The release lever of a descender is a bare metal bar, and a gloved, wet hand has to squeeze it with up to 450 N. We want a soft cover that goes on once and stays on.

Distances are measured down from the lever's pivot. The bar is 17 mm wide and 4 mm thick, with its outer front edge rounded to R 3, and ends at 128 mm. Its inner edge slopes in from 106 mm and steps back out by 1.2 mm at 118 mm. The cover may start no higher than 42 mm.

When the lever is folded, the frame's edge runs 2.7 mm from the bar's inner edge, down to about 100 mm; below that it curves away. Mud, rain and frost are normal. Plan for 20,000 a year.

I mould a closed sleeve in TPE, which stays soft to a gloved hand and can be stretched over the bar. No glue or screw is needed.

The hollow is 0.4 mm tight on each side: 16.2 mm for a 17 mm bar, a stretch of 4.9%. A bead inside stands 0.8 mm into the hollow and settles behind the bar's step at 118 mm. How well this holds against a hard pull is to be tested on samples.

The sleeve is about 91 mm long, which gives a whole hand room, and closes over the bar's end. Front and back walls are 2.2 mm. Beside the frame it stands only 1.9 mm past the bar, which clears the edge by 0.8 mm as moulded and about 0.4 mm once stretched. The lower end flares.

The hollow draws out on a long core. A 4 mm blade would be slender, so I deepen it by 1.8 mm behind the bar. The outside has 1° of draft, and the mouth is rounded.

Behind the bar the deepened hollow leaves a gap of up to 1.4 mm, open at the mouth, which faces up. With a shut bottom it would gather rain and mud, which freeze there. So a 5 mm hole goes through the back wall, on the bar's middle line and centred 126 mm down. Its lower edge lies 0.5 mm below the hollow's floor, so rain runs out and mud can be rinsed through. A pin in the mould's back half forms the hole, against the core's end.

The model, in FreeCAD:

```python
"""Grip."""

import math

import FreeCAD as App
import Part
from FreeCAD import Vector

ARM_X = -37.5
ARM_ROUND = 3
ARM_T, ARM_IN, ARM_END = 4, -20.5, -128  # thickness, inner edge and end
BARB = [(ARM_IN, -106), (ARM_IN - 1.2, -118), (ARM_IN, -118)]  # the grip catches behind it
GRIP_TOP, GRIP_EDGE, GRIP_MOUTH_R = -43.5, 3.5, 1
GRIP_WALL, GRIP_SQUEEZE, GRIP_RELIEF = 1.8, 0.4, 1.8  # squeeze a side; the relief stiffens the mould's core
GRIP_OUTLINE = [(-42, GRIP_TOP + 2, 0), (-42, -134.2, 7), (-12.9, -133, 13), (-18.6, -100, 80), (-18.6, GRIP_TOP + 2, 0)]
DRAIN_D, DRAIN_Y = 5, -126  # its lower edge lies just below the hollow's floor
DRAFT = 1


def rounded(corners, inset, z):
    """A wire from its corners, counterclockwise, moved inward by the inset."""
    bends = []
    for i, (x, y, radius) in enumerate(corners):
        corner = Vector(x, y, z)
        back = (Vector(*corners[i - 1][:2], z) - corner).normalize()
        ahead = (Vector(*corners[(i + 1) % len(corners)][:2], z) - corner).normalize()
        middle = (back + ahead).normalize()
        half = back.getAngle(ahead) / 2
        shift = inset if ahead.cross(back).z > 0 else -inset  # a hollow corner's radius grows
        corner = corner + middle * (shift / math.sin(half))
        if radius:
            radius -= shift
        run = radius / math.tan(half)
        bends.append((radius, corner + back * run, corner + middle * (radius / math.sin(half) - radius), corner + ahead * run))

    edges = []
    for i, (radius, start, middle, end) in enumerate(bends):
        edges.append(Part.LineSegment(bends[i - 1][3], start).toShape())
        if radius:
            edges.append(Part.Arc(start, middle, end).toShape())
    return Part.Wire(edges)


GRIP_MID = (ARM_T - GRIP_RELIEF) / 2


def grip_body():
    top_z = ARM_T + GRIP_WALL
    inset = (top_z - GRIP_MID) * math.tan(math.radians(DRAFT))
    half = Part.makeLoft([rounded(GRIP_OUTLINE, 0, GRIP_MID), rounded(GRIP_OUTLINE, inset, top_z)], True, True)
    top = max(half.Faces, key=lambda face: face.CenterOfMass.z)
    rim = sorted(top.Edges, key=lambda edge: edge.CenterOfMass.y)[:-1]  # all but the mouth's edge
    half = half.makeFillet(GRIP_EDGE, rim)

    body = half.fuse(half.mirror(Vector(0, 0, GRIP_MID), Vector(0, 0, 1))).removeSplitter()
    body = body.cut(Part.makeBox(40, 10, 20, Vector(-50, GRIP_TOP, GRIP_MID - 10)))
    mouth = max(body.Faces, key=lambda face: face.CenterOfMass.y)
    return body.makeFillet(GRIP_MOUTH_R, mouth.Edges)


def grip_core():
    """The hollow, tight on the handle's front and edges; it leaves a bead behind the barb."""
    corners = [
        (ARM_X, ARM_T - ARM_ROUND),
        (ARM_X, 0),
        (ARM_X + GRIP_RELIEF, -GRIP_RELIEF),
        (ARM_IN - GRIP_RELIEF, -GRIP_RELIEF),
        (ARM_IN, 0),
        (ARM_IN, ARM_T),
        (ARM_X + ARM_ROUND, ARM_T),
    ]
    points = [Vector(x, GRIP_TOP, z) for x, z in corners]
    bulge = ARM_ROUND * (1 - math.sqrt(0.5))
    arc = Part.Arc(points[-1], Vector(ARM_X + bulge, GRIP_TOP, ARM_T - bulge), points[0]).toShape()
    profile = Part.Face(Part.Wire(Part.makePolygon(points).Edges + [arc]))
    core = profile.makeOffset2D(-GRIP_SQUEEZE).extrude(Vector(0, ARM_END - GRIP_TOP, 0))

    barb = Part.makePolygon([Vector(x, y, -ARM_T) for x, y in BARB + BARB[:1]])
    return core.cut(Part.Face(barb).extrude(Vector(0, 0, 2 * ARM_T)))


def drain():
    """The hole through the back wall, from the hollow outward."""
    return Part.makeCylinder(
        DRAIN_D / 2,
        2 * GRIP_WALL,
        Vector((ARM_X + ARM_IN) / 2, DRAIN_Y, GRIP_SQUEEZE - GRIP_RELIEF),
        Vector(0, 0, -1),
    )


result = grip_body().cut(grip_core()).cut(drain())
Part.show(result)
```
